- This is the inner wall of a track beam. With an outer wall it carries the axles of two idlers and one roller on a tracked machine.
- Datum: the middle of the beam's length, at ground level.
- Idler axles: 17 mm diameter, 108 mm up, set 302 mm forward and 304 mm rearward. Each must slide at least 65 mm inward for fitting the track and 10 mm outward for tensioning.
- Roller axle: 17 mm diameter, 98 mm up, at mid-length, fixed.
- Spacers with 32 mm flanges clamp against the wall at each axle.
- The beam's top plate has its underside 143 mm up and is weldable steel. For each idler, 80 mm in radius and 26 mm wide, it has a notch 36 mm wide, whose round inner end lies 186 mm from the middle.
- Room: inside the track's loop, which passes 80 mm from each idler axle. The sprocket turns in the idlers' plane, 195 mm rearward and 272 mm up, and is 105 mm in radius over its teeth. Each idler's tensioner, on the outer wall, stops the axle 240 mm from the middle unless its yoke is taken off.
- Load: half of a 175 kg machine on one wheel, 860 N, shared by two walls.
- Mud, water, salt. 1,000 a year.

Everything this wall needs lies in one plane, so it is a flat laser-cut plate of 4 mm S235, welded along its top edge under the beam's top plate and coated with the frame.

The idler slots are 17.4 mm wide and let the axle centres travel from 234 to 314 mm from the middle. In this wall that gives 68 mm inward and at least 10 mm outward. The top plate stops the idlers sooner: 143 mm up, a wheel reaches √(80² − 35²) = 72 mm inward of its axle, and the edges of its rim meet the notch's round end 192 mm from the middle. The front idler thus slides only 302 − 72 − 192 = 38 mm inward, 27 mm short of the 65 mm. The notches must begin 155 mm from the middle, not 186 mm, before the beam is made; this wall can stay as it is. The tensioners' yokes must also come off while the track is fitted, as they stop the front idler after 302 − 240 = 62 mm. The rear idler meets the sprocket's teeth first, after as little as 304 − 195 − √(185² − 164²) = 23 mm, and longer notches don't help there. The sprocket must come off its shaft before this idler is slid in, and go back on inside the track once the idler is out again; that is still to be tried on the first machine. The 32 mm spacer flanges bridge the slots. The roller gets a plain 17.4 mm hole.

Wheel load presses up on the band above a slot, which is 26 mm deep, and 21 mm at the axle's outermost place. With 430 N over the 97 mm slot, held at both ends, the moment is 430 × 97 / 8 = 5.2 N m and the stress 18 N/mm² on the 21 mm.

The ends are rounded to 30 mm and leave 15 mm of plate beyond each slot. They stay well inside the track where it turns round the idler.

The model, in FreeCAD:

```python
"""Beam cheek."""

import FreeCAD as App
import Part
from FreeCAD import Vector

SIDES = (-1, 1)
PLATE = 4
TRACK_T = 28
IDLER_R = 80
ROLLER_R = 70
AXLE_Z, ROLLER_Z = TRACK_T + IDLER_R, TRACK_T + ROLLER_R
BEAM_HALF = 308
BEAM_Z = 147
BEAM_END_R = 30
AXLE_SLOT = (234, 314)
AXLE_HOLE = 17.4


def slot(x, length, r):
    """A slot's face in the XZ plane at axle height, length between its end centres."""
    x0, x1 = x - length / 2, x + length / 2
    low, high = AXLE_Z - r, AXLE_Z + r
    return Part.Face(Part.Wire([
        Part.LineSegment(Vector(x0, 0, low), Vector(x1, 0, low)).toShape(),
        Part.Arc(Vector(x1, 0, low), Vector(x1 + r, 0, AXLE_Z), Vector(x1, 0, high)).toShape(),
        Part.LineSegment(Vector(x1, 0, high), Vector(x0, 0, high)).toShape(),
        Part.Arc(Vector(x0, 0, high), Vector(x0 - r, 0, AXLE_Z), Vector(x0, 0, low)).toShape(),
    ]))


def beam_flank(top):
    """A flank of the track beam, with round ends, two axle slots and the roller's hole."""
    low, high = AXLE_Z - BEAM_END_R, AXLE_Z + BEAM_END_R
    end = BEAM_HALF + BEAM_END_R
    flank = Part.Face(Part.Wire([
        Part.LineSegment(Vector(-BEAM_HALF, 0, low), Vector(BEAM_HALF, 0, low)).toShape(),
        Part.Arc(Vector(BEAM_HALF, 0, low), Vector(end, 0, AXLE_Z), Vector(BEAM_HALF, 0, high)).toShape(),
        Part.LineSegment(Vector(BEAM_HALF, 0, high), Vector(BEAM_HALF, 0, top)).toShape(),
        Part.LineSegment(Vector(BEAM_HALF, 0, top), Vector(-BEAM_HALF, 0, top)).toShape(),
        Part.LineSegment(Vector(-BEAM_HALF, 0, top), Vector(-BEAM_HALF, 0, high)).toShape(),
        Part.Arc(Vector(-BEAM_HALF, 0, high), Vector(-end, 0, AXLE_Z), Vector(-BEAM_HALF, 0, low)).toShape(),
    ]))
    holes = [slot(k * sum(AXLE_SLOT) / 2, AXLE_SLOT[1] - AXLE_SLOT[0], AXLE_HOLE / 2) for k in SIDES]
    circle = Part.makeCircle(AXLE_HOLE / 2, Vector(0, 0, ROLLER_Z), Vector(0, 1, 0))
    holes.append(Part.Face(Part.Wire([circle])))
    return flank.cut(holes).Faces[0]


cheek = beam_flank(BEAM_Z - PLATE).translated(Vector(0, -PLATE / 2, 0)).extrude(Vector(0, PLATE, 0))

result = cheek
Part.show(result)
```
